M10 bolts clamp the laminated yokes of a choke between steel plates. If a bolt's shank touches sheets or plates along the way, it can close a turn round the flux and overheat. This part keeps it off them.

The shank is 10 mm in diameter. The holes through plates and sheets are 13.5 mm, and their edges may be slightly out of line. From outer face to outer face the pack measures 92 mm at the upper yoke and 93 mm at the lower one; one part should serve both. Washers cover the ends of the hole. All of the bolt's 12.5 kN must go into the pack and none into this part. Voltage is below 50 V, temperature up to about 120 °C, and the unit is varnished and baked afterwards. Yearly quantity: 12,000.

A plain length of glass-epoxy tube is enough, sawn from stock, so it needs no tool. Wound glass stands the heat and resists being cut by sheet edges better than a soft sleeve would.

The outside diameter is 13 mm and the wall 1.25 mm, which makes the bore 10.5 mm. That leaves 0.25 mm all round, both on the bolt and in the hole, so the tube still slides in when the sheets are a little out of line. At under 50 V the wall is set by handling and abrasion, not by voltage.

Length is 91.5 mm: half a millimetre less than the thinner pack, so that the washers can never bear on it and the full bolt load reaches the sheets. In the thicker pack it is 1.5 mm short in all, which is harmless, as the bolt is still centred over nearly its whole length.

The part in CadQuery (millimetres):

```python
"""Bolt tube."""

import cadquery as cq

STACK = 82
PLATE_T = 3
TIE_T = 2
PLATE_Y = STACK / 2 + TIE_T
FACE_Y = PLATE_Y + PLATE_T
TUBE_D, TUBE_WALL, TUBE_L = 13, 1.25, 2 * FACE_Y - 0.5  # keeps the bolt off the sheets
outside = TUBE_D
bore = TUBE_D - 2 * TUBE_WALL
length = TUBE_L

result = cq.Workplane("XY").circle(outside / 2).circle(bore / 2).extrude(length)
```
